Design the fork for a mower's front caster; there are two per machine, 40,000 a year.

Measure from the swivel axis, with z = 0 at the underside of the stem's seat. The stem is a 7.9 mm stainless pin with a 13 × 2.4 mm head below z = 0. It must never turn or pull out of the fork. Above, the fork turns against the flange of a plain bush, 15 mm across, at z 26. The wheel is 72 mm in diameter and 29.6 mm wide over its hub. Its axle, 6 mm thick, lies 22 mm behind the swivel axis at z −42, with 37.5 mm between its head and its clip.

Bumps put 90 N up through the wheel and 45 N sideways. The fork swivels all the way round, and has a circle of 58 mm radius to itself up to z 6; above that, the wall of the chassis stands 39 mm from the swivel axis. It runs in wet grass and grit.

The stem must not work loose, so I mould the fork round it, in PA6-GF30, which shrinks onto the pin and is tough enough for kerbs. On a smooth, round stem that is not enough: its head only keeps it from being drawn out upward, and the grip on it fades as the nylon creeps and swells in wet grass, so nothing surely stops it from turning or slipping down. So before any fork is moulded, the stem must get a rolled diamond knurl of 1 mm pitch from z 6 to z 20, which the plastic fills; I ask the stem's designer for this knurl. It makes the stem at most 8.6 mm thick there, which leaves 3.2 mm of boss round it, and it ends 6 mm below the bush. If grit seized the stem in its bushes, the side load would put 45 × 22 / 3.95 = 251 N on the knurl. About half of the knurl's 347 mm² is plastic, so that is 1.4 MPa in shear, which is low for this material even when wet.

The legs stand 29.6 mm apart at the crown and widen with the draft, which leaves about 0.4 mm on each side of the hub at the axle. They are 4.2 mm thick and 47 mm deep at the crown. If one leg took the whole side load, it would see 45 × 42 / 138 = 14 MPa, which is low for this material.

The crown is 4 mm thick. A tapering boss rises from it to z 26, braced by crossed ribs against the tilt that the 22 mm trail causes. It ends in a 12 mm shoulder, smaller than the bush's flange, so it always runs on the flange. The axle holes are 6.2 mm and are formed by side pins in the mould.

The part in CadQuery (millimetres):

```python
"""Caster fork. z = 0 is the underside of its crown."""

import math
import cadquery as cq

CASTER_R = 36
CASTER_TRAIL = 22
FORK_Z, FORK_HALF, FORK_TOP, STEM_D, CASTER_AXLE_D = 78, 19, 104, 7.9, 6
FORK_HOLE = CASTER_AXLE_D + 0.2


def tan(degrees):
    return math.tan(math.radians(degrees))


axle = CASTER_R - FORK_Z
top = FORK_TOP - FORK_Z

# Legs: the side profile, kept where the drafted section of the two legs is
side = (
    cq.Workplane("YZ")
    .polyline([(-14, 0), (CASTER_TRAIL - 6, axle - 9), (CASTER_TRAIL + 9, axle - 9), (CASTER_TRAIL + 11, 0)])
    .close()
    .extrude(FORK_HALF, both=True)
    .edges("|X")
    .edges("<Z")
    .fillet(7)
)
leg_z = axle - 10
draft = -leg_z * tan(0.6)
inner = FORK_HALF - 4.2
legs = (
    cq.Workplane("XZ")
    .polyline([(inner, 0), (FORK_HALF, 0), (FORK_HALF - draft, leg_z), (inner + draft, leg_z)])
    .close()
    .extrude(50, both=True)
    .mirror("YZ", union=True)
)
fork = side.intersect(legs)

# Crown
crown = (
    cq.Workplane("XY", origin=(0, (CASTER_TRAIL - 3) / 2, 0))
    .rect(2 * FORK_HALF, CASTER_TRAIL + 25)
    .extrude(4, taper=1)
)

# Ribs, sloping up to the boss
rib_h = top - 8
ribs = (
    cq.Workplane("XY", origin=(0, 0, 4))
    .rect(30, 2.6)
    .extrude(rib_h, taper=0.6)
    .union(cq.Workplane("XY", origin=(0, 8, 4)).rect(2.6, 42).extrude(rib_h, taper=0.6))
)
slopes = (
    cq.Workplane("XY", origin=(0, 8, 4))
    .rect(31, 43)
    .workplane(offset=rib_h)
    .center(0, -8)
    .rect(13, 13)
    .loft(ruled=True)
)
ribs = ribs.intersect(slopes)

# Boss
boss = (
    cq.Workplane("XZ")
    .polyline(
        [
            (0, 4),
            (15.5 / 2, 4),
            (15.5 / 2 - (top - 5.5) * tan(1), top - 1.5),
            (12 / 2, top - 1.5),
            (12 / 2 - 1.5 * tan(1), top),
            (0, top),
        ]
    )
    .close()
    .revolve(360, (0, 0), (0, 1))
)

# the stem itself forms this bore; its knurl, from z 6 to 20, is drawn at the bore's size
bore = cq.Workplane("XY").circle(STEM_D / 2).extrude(top)
axle_hole = cq.Workplane("YZ").center(CASTER_TRAIL, axle).circle(FORK_HOLE / 2).extrude(25, both=True)

result = fork.union(crown).union(ribs).union(boss).cut(bore).cut(axle_hole)
```
